One small board shares the current of an 11.1 V battery among six motor controllers on a model aircraft, each drawing up to 10 A. Two battery leads with 2.8 mm cores arrive from below, and six pairs of 20 AWG leads go off to the controllers; three spare minus leads are wanted too. Two M3 screws 63 mm apart, centred on the board, will later hold it over bare aluminium tubes. All joints are hand-soldered with lead-free solder, and plus and minus must stay apart even if a joint is made untidily.

Sixty amperes for two poles suggests two broad tracks side by side. I use 1.6 mm glass-epoxy, 78 x 18 mm, made as a printed board with heavy copper on both faces and plated holes, so that both faces share the current.

A slot 56 mm long and 1 mm wide is routed right through between the tracks. Spilt solder has no surface to bridge there. The slot stops 1.9 mm short of the 3.2 mm mounting holes, which keeps the board in one piece.

The poles must stay apart at the screws too. An M3 pan head is 5.6 mm across and would lie 2.3 mm onto each track, shorting the battery, if only the 1 mm gap parted them there. So the copper layout leaves a circle of 8.5 mm free of copper round each mounting hole on both faces, and carries the 1 mm gap between the tracks on past the slot to both ends of the board. These two holes and the slot are unplated.

The bare tubes could join the poles as well, if they touched the copper underneath. I therefore ask the foil's designer for a polyester foil of 78 x 18 mm, 0.5 mm thick, with holes for the leads and screws, to cover the underside. It is threaded onto the leads before they are soldered, and stuck on once the board is cold.

Each track has a row of holes 4.5 mm from the centre line: ten of 1.6 mm for the thin leads, which covers six feeds, three spares and one in reserve, and one of 3 mm for the battery core. They stand at least 4 mm apart, and neighbouring joints may flow together because they share a pole.

The model, in FreeCAD:

```python
"""Distribution strip."""

import FreeCAD as App
import Part
from FreeCAD import Vector

M3_CLEAR = 3.2
LEFT, RIGHT = -1, 1
SIDES = (LEFT, RIGHT)
STRIP_L, STRIP_W, STRIP_T, STRIP_HOLE_PITCH = 78, 18, 1.6, 63
STRIP_GAP, STRIP_SLOT = 1, 56  # the groove between the tracks is routed through
TRACK_Y = 4.5
FEED_X, SPARE_X, BATTERY_X, EMPTY_X = (-24, -1.5, 15, 19.5, 2.5, -19.5), (-15, -10.5, -6), 25, 7  # the feeds in the controllers' order
WIRE_HOLE = 1.6
BATTERY_D = 4
BATTERY_HOLE = 3
SUPPLY_D = 1.8


def lead_holes():
    """(x, hole, lead's diameter) along each track of the strip."""
    return [(x, WIRE_HOLE, SUPPLY_D) for x in (*FEED_X, *SPARE_X, EMPTY_X)] + [(BATTERY_X, BATTERY_HOLE, BATTERY_D)]


strip = Part.makeBox(STRIP_L, STRIP_W, STRIP_T, Vector(-STRIP_L / 2, -STRIP_W / 2, 0))

r = STRIP_GAP / 2
end = STRIP_SLOT / 2
x = end - r
slot = Part.Wire([
    Part.LineSegment(Vector(-x, -r, 0), Vector(x, -r, 0)).toShape(),
    Part.Arc(Vector(x, -r, 0), Vector(end, 0, 0), Vector(x, r, 0)).toShape(),
    Part.LineSegment(Vector(x, r, 0), Vector(-x, r, 0)).toShape(),
    Part.Arc(Vector(-x, r, 0), Vector(-end, 0, 0), Vector(-x, -r, 0)).toShape(),
])
cuts = [Part.Face(slot).extrude(Vector(0, 0, STRIP_T))]

# Unplated, like the slot; both faces are free of copper for 8.5 round each, and along the gap to the board's ends
for side in SIDES:
    cuts.append(Part.makeCylinder(M3_CLEAR / 2, STRIP_T, Vector(side * STRIP_HOLE_PITCH / 2, 0, 0)))
for x, hole, _ in lead_holes():
    for side in SIDES:
        cuts.append(Part.makeCylinder(hole / 2, STRIP_T, Vector(x, side * TRACK_Y, 0)))

result = strip.cut(cuts)
Part.show(result)
```
